- Closes the electronics end of a robot joint and comes off for service.
- Datum: the point where the housing's rim plane crosses the joint's axis. The rim is tilted 18° and belongs to a barrel 117 mm outside and 111 mm inside.
- A foam gasket 3.1 mm wide lies on the rim and must be held at 2.05 mm.
- Four posts with M3 threads, 5 mm deep, stand on a 98 mm circle, at 45° to the direction of the tilt. Their tops are 19.1 mm above the datum.
- Wire loops reach 24.7 mm above the datum.
- Knocks from people and pans; steam, hot oil splashes, cleaning agents; IP54.
- 12,000 a year.

Posts, not the gasket, should stop this cap, so that every gasket is squeezed alike however hard the screws are turned. Four sunk seats with 2 mm floors rest on the posts and keep the screw heads below the dome.

The wires set the height: the inside clears them by 0.5 mm, and with a 2 mm wall the top is 27.2 mm above the datum. The dome has 3.5° of draft and a 13 mm rounded edge, kind to people and to the mould.

Round the rim a band 4 mm high stands 0.9 to 1.6 mm proud of the barrel. A rebate inside it takes the gasket and leaves a lip 0.8 to 1.5 mm thick outside it. The lip stops 0.8 mm above the housing, so plastic never meets metal before the foam is squeezed.

PP resists oil and cleaners and bends before it cracks. The mould parts along the slanted rim, so the parting line lies on that edge.

The part in CadQuery (millimetres):

```python
"""Large cap. z runs up the joint's axis; the brief's datum lies at z = 108.5, and the rim rises toward +x."""

import math
import cadquery as cq

STANDOFF_H = 6
BOARD_T = 1.6
COVER_T = 1.52
POST_H = 14
CAP_POST_H = 6
CAP_WALL, CAP_BAND, CAP_GAP = 2, 4, 0.8
GASKET_FITTED = 2.05
GASKET_W = 3.1
CLEARANCE = {3: 3.4}

barrel_r, port_z = 58.5, 67.2
top, rim_z, rim_slope, rim_wall = 135.7, 108.5, 18, 3
cap_draft, cap_round = 3.5, 13
post_r, post_angles = 49, (45, 135, 225, 315)
plate_z = 98.5

room_r = barrel_r - rim_wall
board_top = plate_z + STANDOFF_H + BOARD_T
cover_z = board_top + POST_H
cap_seat = cover_z + COVER_T + CAP_POST_H
low = port_z - 5


def tan(degrees):
    return math.tan(math.radians(degrees))


def turned(profile):
    return cq.Workplane("XZ").polyline(profile).close().revolve(360, (0, 0), (0, 1))


def around(r, z):
    return cq.Workplane("XY", origin=(0, 0, z)).polarArray(r, post_angles[0], 360, len(post_angles))


def rim(lift=0):
    """The slanted joint between housing and cap."""
    slope = math.radians(rim_slope)
    plane = cq.Plane(
        origin=(0, 0, rim_z),
        xDir=(math.cos(slope), 0, math.sin(slope)),
        normal=(-math.sin(slope), 0, math.cos(slope)),
    )
    return cq.Workplane(plane).workplane(offset=lift)


def below_rim(lift):
    return rim(lift).rect(300, 300).extrude(-150)


def cap_radius(z):
    return barrel_r - tan(cap_draft) * (z - rim_z + tan(rim_slope) * barrel_r)


def cap_dome(wall):
    """The dome with its screw scallops, or with a wall the room under it."""
    roof = top - wall
    dome = (
        turned([(0, low), (cap_radius(low) - wall, low), (cap_radius(roof) - wall, roof), (0, roof)])
        .faces(">Z").edges().fillet(cap_round - wall)
    )
    width = 7 + 1.6 * wall
    scallops = (
        around(post_r + 8, cap_seat + CAP_WALL - wall)
        .slot2D(16 + width, width)
        .extrude(10, taper=-12)
    )
    return dome.cut(scallops)


cap_skin = (
    turned([(0, low), (barrel_r + 2.1, low), (barrel_r + 2.1 - tan(1) * (top - low), top), (0, top)])
    .intersect(below_rim(CAP_GAP + CAP_BAND))
    .faces(">Z").edges().chamfer(0.9)
    .union(cap_dome(0))
    .cut(below_rim(CAP_GAP))
)

cap_rebate = (
    cq.Workplane("XY", origin=(0, 0, low))
    .circle(room_r + GASKET_W)
    .extrude(top - low)
    .intersect(below_rim(GASKET_FITTED))
)

cap_holes = around(post_r, cap_seat).circle(CLEARANCE[3] / 2).extrude(CAP_WALL)

result = cap_skin.cut(cap_dome(CAP_WALL)).cut(cap_rebate).cut(cap_holes)
```
